At the tail of a dividing head's spindle a nut sets the end float to 0.01 mm and holds it against 1,000 N, and the owner's fitter resets it as parts wear. Measured from the outer face of a 42 mm thrust washer, the spindle's M27 × 1.5 thread runs from 2 to 13 mm, and a 46 mm recess in the drum surrounds the first 5.5 mm at most. The thread must survive many resettings in oil and swarf; 400 nuts are needed a year.

On a 1.5 mm pitch, 0.01 mm is 2.4° of turn, so locking must not shift the nut. An M5 grub screw presses a copper pad, 4 mm across and 2 mm long, onto the thread. The pad grips without bruising it. Pad and 5 mm screw together fit the 7.5 mm wall.

The screw's axis sits 7 mm from the bearing face, beyond the 5.5 mm that the recess can hide. With the spindle turned so that the screw points up, a key reaches it.

The nut is 42 mm across, to match the washer, and 12 mm long, which gives 10 mm of thread in use. Two 4 mm holes in the outer face take a pin spanner, because the recess covers part of the rim.

Free-cutting steel 11SMnPb30 is enough for this load. Face and thread are cut in one chucking so that the face runs square, and the nut is blackened.

The part in OpenSCAD (millimetres):

```openscad
// End-float nut.

$fn = 96;

TAIL_THREAD_D = 27;
REAR_D = 42;
NUT_L = 12;
GRUB_D = 5;
GRUB_Z = 7;
SPANNER_D = 4;
SPANNER_DEEP = 5;
SPANNER_R = 17.5;
EDGE = 0.5;

eps = 0.01;

// Ring with all four circular edges chamfered
module ring() {
    ri = TAIL_THREAD_D / 2;
    ro = REAR_D / 2;
    rotate_extrude()
        polygon([
            [ri + EDGE, 0],
            [ro - EDGE, 0],
            [ro, EDGE],
            [ro, NUT_L - EDGE],
            [ro - EDGE, NUT_L],
            [ri + EDGE, NUT_L],
            [ri, NUT_L - EDGE],
            [ri, EDGE]
        ]);
}

module nut() {
    difference() {
        ring();
        for (x = [-SPANNER_R, SPANNER_R])
            translate([x, 0, NUT_L - SPANNER_DEEP])
                cylinder(d = SPANNER_D, h = SPANNER_DEEP + eps);
    }
}

// Radial hole through the -y wall only
module grub_hole() {
    translate([0, 0, GRUB_Z])
        rotate([90, 0, 0])
            cylinder(d = GRUB_D, h = REAR_D);
}

difference() {
    nut();
    grub_hole();
}
```
